Inside a robot's first joint a thin tube shields the cables from the reducer's fast-turning hollow shaft. This part hangs the tube from the column above.
- Column floor: a web 10 mm thick with a 52 mm bore, on the joint's axis. The part goes in from above.
- Round the bore stand twelve M5 screw heads, 8.5 across, on a 72 mm circle.
- Tube: 32 outside, 28 inside, 111 long, put in from below. It must run centrally in a 36 mm shaft bore.
- The cables pass through the tube and must not meet an edge where they leave it.
- A TPU sleeve, 28 outside and 0.4 thick, lines the tube and this part from end to end. It goes in from below, and a lip 29.6 across laps over each end.
- Load: friction of the twisting cables only.
- Grease from the cables, but no liquid.
- Output: 60 a year.

The tube has only 2 mm of air all round in the spinning shaft, so this small ring has to hold it true. Turning does that, since bore and outside can be cut on one axis; 6061-T6 is ample for the load.

The spigot is 52.08 mm, a press fit in the column's 52 mm bore, and 8 mm long, so it ends inside the 10 mm web. A 60 mm flange, 4 mm thick, rests on the floor and stops the part from dropping toward the shaft. It stays 1.75 mm inside the ring of screw heads.

The tube is bonded into a 32.1 mm bore, which leaves room for adhesive, and butts against a shoulder after 10 mm. Above the shoulder the hole is 28 mm, flush with the tube's inside, so the sleeve runs straight through. The hole's 0.5 mm chamfers leave a groove where the tube ends and corners at the upper mouth, 29 mm across. The sleeve bridges the groove and its 29.6 mm lip covers the mouth, so with the sleeve in, no edge stands in the cables' way.

CAD program (build123d, mm):

```python
"""Base guide bush."""

from collections import namedtuple
from build123d import *

LEAD_IN = 0.5
PRESS = 0.04
BOND = 0.1
Turned = namedtuple("Turned", "outside inside edge", defaults=((), LEAD_IN))  # steps (diameter, from, to) along z
BUSH_SEATS = {1: 52, 4: 32}
GUIDE_1 = (32, 2, 130)


def outline(*corners):
    """A face through corners (u, v) or (u, v, radius)."""
    with BuildSketch() as sketch:
        points = [c[:2] for c in corners]
        area = sum(a[0] * b[1] - a[1] * b[0] for a, b in zip(points, points[1:] + points[:1]))
        Polygon(*(points if area > 0 else points[::-1]), align=None)
        for u, v, radius in (c for c in corners if len(c) > 2):
            fillet(sketch.vertices().sort_by_distance((u, v, 0))[0], radius)
    return sketch.face()


def lathe_line(steps, edge):
    """The (radius, z) line of steps (diameter, from, to). Corners that stand out are chamfered: edge > 0 outside, < 0 in a bore."""
    line = []
    for k, (d, z0, z1) in enumerate(steps):
        for z, way, other in ((z0, 1, k - 1), (z1, -1, k + 1)):
            free = not 0 <= other < len(steps) or (d - steps[other][0]) / edge > 2.5
            line += [(d / 2 - edge, z), (d / 2, z + way * abs(edge))][::way] if free else [(d / 2, z)]
    return line


def spun(points):
    return Solid.revolve(Plane.XZ * outline(*points), 360, Axis.Z)


def turned(shape):
    outer = lathe_line(shape.outside, shape.edge)
    inner = lathe_line(shape.inside, -shape.edge) or [(0, outer[0][1]), (0, outer[-1][1])]
    return spun(outer + inner[::-1])


BASE_BUSH = Turned(((BUSH_SEATS[1] + 2 * PRESS, -8, 0), (60, 0, 4)), ((GUIDE_1[0] + BOND, -8, 2), (GUIDE_1[0] - 2 * GUIDE_1[1], 2, 4)))

with BuildPart() as bush:
    add(turned(BASE_BUSH))

result = bush.part
```
